- Job: carries the 6 kg battery of an indoor robot across two steel seats at the rear of its welded frame, and gives the rear cover its lower fixing points.
- Datum: the frame's centreline, the seats' top face, and the rear face of the crossbeam ahead of the battery.
- Seats: level, from 69 to 166 mm each side of the centreline, ending 61 mm behind the crossbeam. Tips of M6 caster screws come flush with their tops 36 mm behind it, 107 mm each side.
- Battery: 270 mm wide, from 4 to 81 mm behind the crossbeam. It slides in from the rear, between foam pads 18 mm high and 2 mm thick when squeezed.
- Cover: its inner face is 88 mm behind the crossbeam. Two M4 screws come through it 72 mm each side, 12 mm below the datum.
- With the battery out, a hand tool must reach terminals below, in an area of 40 x 90 mm centred 44 mm behind the crossbeam.
- 150 a year.

The battery is stiff and bears over the seats, so the sheet between them carries little. 2 mm S235 is enough, and it welds to the seats and is coated with the frame. It is laser-cut and bent.

- **Sides:** two upturned walls, 274 mm apart inside, leave 2 mm each side of the battery for the squeezed foam. They are 26 mm high, which backs the whole pad. The rear stays open for the battery to slide in.
- **Cover tabs:** two 20 mm wide tabs run back and bend down, with their outer faces 88 mm behind the crossbeam, so the cover lies flat on them. Each has a 5.4 mm hole for an M4 clinch nut, as 2 mm of sheet holds too little thread.
- **Window:** 44 x 96 mm through the floor, over the terminals.
- **Screw tips:** 7 mm holes lie over the two caster screws, so that a tip standing slightly proud cannot lift the tray off its seats.

CAD program (build123d, mm):

```python
"""Battery tray. +x is rearward, and the crossbeam's rear face lies at x = 134; y = 0 is the centreline, z = 0 the seats' top face."""

from build123d import *

LENGTH, WIDTH, CORNER = 450, 400, 70
CORNER_X, CORNER_Y = LENGTH / 2 - CORNER, WIDTH / 2 - CORNER  # centres of the corners, and the rear casters' swivels
WALL = 3
CLINCH_HOLE = 5.4  # for an M4 clinch nut
SEAT_T = 6
TAB_W, TAB_Y, HIGH_TAB_Z, LOW_TAB_Z = 20, 72, 241, 94  # tabs for the rear cover's screws, with heights above the ground; this tray has the low pair
HIGH_TABS, LOW_TABS = ([(s * TAB_Y, z) for s in (-1, 1)] for z in (HIGH_TAB_Z, LOW_TAB_Z))
CASTER_H = 100
CASTER_HOLES = (30, 46)
SEAT_TOP = CASTER_H + SEAT_T
BATTERY_W = 270
TRAY_T = 2
PAD_GAP = 2
TRAY_X, TRAY_L = 144, 68
CORNERS = [(s, t) for s in (-1, 1) for t in (-1, 1)]
CUT = Mode.SUBTRACT


def grid(across, along, x=0, y=0):
    return [(x + s * across / 2, y + t * along / 2) for s, t in CORNERS]


def across(axis, at):
    """The plane square to an axis. Sketches on it are drawn in (y, z), (x, z) or (x, y)."""
    return {"x": Plane.YZ.offset(at), "y": Plane.XZ.offset(-at), "z": Plane.XY.offset(at)}[axis]


def prism(sketch, axis, start, end, mode=Mode.ADD):
    extrude(across(axis, start) * sketch, end - start, dir=[float(axis == a) for a in "xyz"], mode=mode)


def boss(d, axis, start, end, points=((0, 0),), mode=Mode.ADD):
    with BuildSketch() as circles:
        with Locations(*points):
            Circle(d / 2)
    prism(circles.sketch, axis, start, end, mode)


def holes(d, axis, start, end, points=((0, 0),)):
    boss(d, axis, start, end, points, CUT)


def rounded(length, width, r, points=((0, 0),)):
    with BuildSketch() as shape:
        with Locations(*points):
            RectangleRounded(length, width, r)
    return shape.sketch


def outline(*corners):
    """A polygon; a corner with a third number is rounded to that radius."""
    with BuildSketch() as shape:
        with BuildLine():
            Polyline([c[:2] for c in corners], close=True)
        make_face()
        for x, y, r in (c for c in corners if len(c) == 3):
            fillet(shape.vertices().sort_by_distance((x, y, 0))[0], r)
    return shape.sketch


def folded(t, r, *middle):
    """The section of a sheet with square bends of inner radius r, along its middle line."""
    points = [Vector(p) for p in middle]
    ways = [(b - a).normalized() for a, b in zip(points, points[1:])]
    normals = [Vector(-w.Y, w.X) * (t / 2) for w in ways]
    sides = []
    for s in (1, -1):
        side = [tuple(points[0] + normals[0] * s)[:2]]
        for k in range(1, len(ways)):
            inside = ways[k - 1].cross(ways[k]).Z * s > 0
            side.append((*tuple(points[k] + (normals[k - 1] + normals[k]) * s)[:2], r if inside else r + t))
        sides.append(side + [tuple(points[-1] + normals[-1] * s)[:2]])
    return outline(*sides[1], *reversed(sides[0]))


def shell_tabs(t, root, drop):
    """Two tabs, bent down from a level sheet, that the rear cover is screwed to."""
    x = LENGTH / 2 - WALL - t / 2
    for y in (-TAB_Y, TAB_Y):
        prism(folded(t, t, (root, t / 2), (x, t / 2), (x, -drop)), "y", y - TAB_W / 2, y + TAB_W / 2)


side = BATTERY_W / 2 + PAD_GAP + TRAY_T / 2
with BuildPart() as part:
    prism(folded(TRAY_T, TRAY_T, (-side, 26), (-side, TRAY_T / 2), (side, TRAY_T / 2), (side, 26)), "x", TRAY_X, TRAY_X + TRAY_L)
    shell_tabs(TRAY_T, TRAY_X + TRAY_L, SEAT_TOP - LOW_TAB_Z + 8)
    holes(CLINCH_HOLE, "x", TRAY_X, LENGTH, [(y, z - SEAT_TOP) for y, z in LOW_TABS])
    prism(rounded(44, 96, 6, [(TRAY_X + TRAY_L / 2, 0)]), "z", 0, TRAY_T, CUT)  # way to the terminals
    holes(7, "z", 0, TRAY_T, [p for s in (-1, 1) for p in grid(*CASTER_HOLES, CORNER_X, s * CORNER_Y) if p[0] > CORNER_X])  # over the casters' screws

result = part.part
```
